Small part, but it keeps a cylinder from wandering off its pin. A roller bearing, 50 × 80 × 40, sits on the pin's end. Its inner ring is 60 across outside and stands still; the outer ring and the eye round it swing. The pin ends 0.5 inside the bearing's outer face and has an M16 thread, 28 deep, in its middle. Hold the inner ring and touch nothing that moves. The eye's 80 mm bore runs on 9 mm past the bearing, and I'd like most of that opening covered against water jets and grit. The cylinder pulls square to the pin, so there's hardly any force along it. 400 a year.

A stepped disc does both jobs. Its inner step, 58 across and 3 high, bears on the 60 mm inner ring only. Since the pin stops 0.5 short, the screw pulls the cap onto the ring and not onto the pin.

Beyond the step it widens to 72. That part hovers 3 mm off the swinging outer ring and fills the eye's 80 mm bore but for a gap of 4 mm all round, so a jet doesn't hit the bearing's seal squarely and nothing rubs.

It's 12 thick in all, with a plain 17.5 hole for the M16 and a 1 mm chamfer on the outer edge. The cylinder hardly loads it along the pin, but its own screw does, as the cap bridges the ring's 50 mm bore. So tighten the M16 to 40 Nm only, with thread locker. That pulls with about 16 kN and bends the cap with 1.9 × 16,000 / 12² = 210 MPa at the edge of its hole; C45 yields at some 300, so it's ample. The 300 Nm that's usual for an M16 of grade 10.9 would give 7.5 times the stress and bend the cap for good. It's round throughout, so it's turned from both sides, and zinc plating stands the washing.

CAD program (build123d, mm):

```python
"""Rear pivot cap."""

from build123d import *

CLEAR = {3: 3.4, 4: 4.5, 5: 5.5, 6: 6.6, 8: 9, 10: 11, 12: 13.5, 16: 17.5, 20: 22}
CAP_T = 12
REAR_CAP_D = 72
SPACER_D = 58


def outline(points, plane=Plane.XY):
    """A sketch through (x, y) or (x, y, corner radius)."""
    with BuildSketch() as sketch:
        with BuildLine():
            Polyline(*[p[:2] for p in points], close=True)
        make_face()
        for p in points:
            if len(p) > 2 and p[2]:
                fillet(sketch.vertices().sort_by_distance((*p[:2], 0))[0], p[2])
    face = sketch.face()
    return plane * (face if face.normal_at().Z > 0 else -face)


profile = [(CLEAR[16] / 2, 0), (SPACER_D / 2, 0), (SPACER_D / 2, 3), (REAR_CAP_D / 2, 3), (REAR_CAP_D / 2, CAP_T - 1), (REAR_CAP_D / 2 - 1, CAP_T), (CLEAR[16] / 2, CAP_T)]

with BuildPart() as part:
    revolve(outline(profile, Plane.XZ), Axis.Z)

result = part.part
```
